- One of two parallel side plates of a fold-down bar that stops a robot from tipping over backwards on stairs.
- Datum: the bar's pivot, x along the bar, z up when it is down.
- Pivot pin: 8 mm, at (0, 0).
- Roller axle: 16 mm, at (205, 0).
- Journal of the strut that holds the bar down: 10 mm, at (191, 30). It turns in the plate as the bar folds.
- The two plates' inner faces are 28 mm apart.
- Worst load: the robot's whole weight of 92 kg on the rollers, 451 N on this plate at the roller axle. The strut then pushes on its journal with about 0.95 kN.
- Outdoors, wet, knocked about. Folded by hand.
- 120 a year.

All three interfaces are round holes on parallel axes, so a flat plate is enough. I cut it by laser from 5 mm 6061-T6 and anodise it black.

The pin holes decide the thickness. At the strut's journal 950 N on 10 × 5 mm is 19 MPa, and the pivot hole bears about as much. That is low for holes that turn on their pins only when the bar is folded. The holes are 8.2, 10.2 and 16.2 mm, so the parts go together by hand even with an anodised skin.

The strut's hole sits in an ear that rises above the roller axle. There are about 20 mm of metal between the two holes, so the load passes from axle to strut over a short way. The rest of the plate mainly keeps the rollers at their distance from the pivot. Its lower edge is deepest near the pivot and tapers towards the rollers, with a row of eight 6.5 mm holes along it.

The model, in OpenSCAD:

```openscad
// Bar plate.

$fn = 96;

BAR_L = 205;
BAR_STRUT = [191, 30];
BAR_T = 5;
BAR_HOLES = [for (k = [0:7]) [45 + 19 * k, 3 * k - 26]];
CROSS_AXLE_D = 16;
ARC_STEPS = 24;

function unit(v) = v / norm(v);

// Points of the arc that rounds the corner at point, between its two neighbours.
function rounded(before, point, after, radius) =
    let (
        a = unit(before - point),
        b = unit(after - point),
        half = acos(a * b) / 2,
        centre = point + unit(a + b) * radius / sin(half),
        start = point + a * radius / tan(half) - centre,
        from = atan2(start[1], start[0]),
        turn = sign(a[1] * b[0] - a[0] * b[1]) * (180 - 2 * half)
    )
    [for (i = [0:ARC_STEPS])
        let (angle = from + turn * i / ARC_STEPS)
        centre + radius * [cos(angle), sin(angle)]];

// A profile through corners [u, v, radius].
module outline(corners) {
    n = len(corners);
    points = [for (c = corners) [c[0], c[1]]];
    polygon([for (k = [0:n - 1])
        each rounded(points[(k + n - 1) % n], points[k], points[(k + 1) % n], corners[k][2])]);
}

module drill(d, spots = [[0, 0]]) {
    for (spot = spots)
        translate(spot) circle(d = d);
}

x = BAR_STRUT[0];
z = BAR_STRUT[1];

translate([0, BAR_T, 0])
    rotate([90, 0, 0])
        linear_extrude(BAR_T)
            difference() {
                outline([
                    [-12, -10, 12], [34, -39, 20],
                    [BAR_L + 14, -12, 12], [BAR_L + 14, 12, 12],
                    [x + 8, z + 13, 10], [x - 9, z + 11, 10],
                    [x - 36, 6, 60], [70, 0, 150],
                    [10, 12, 30], [-12, 12, 11]
                ]);
                drill(8.2);
                drill(10.2, [BAR_STRUT]);
                drill(CROSS_AXLE_D + 0.2, [[BAR_L, 0]]);
                drill(6.5, BAR_HOLES);
            }
```
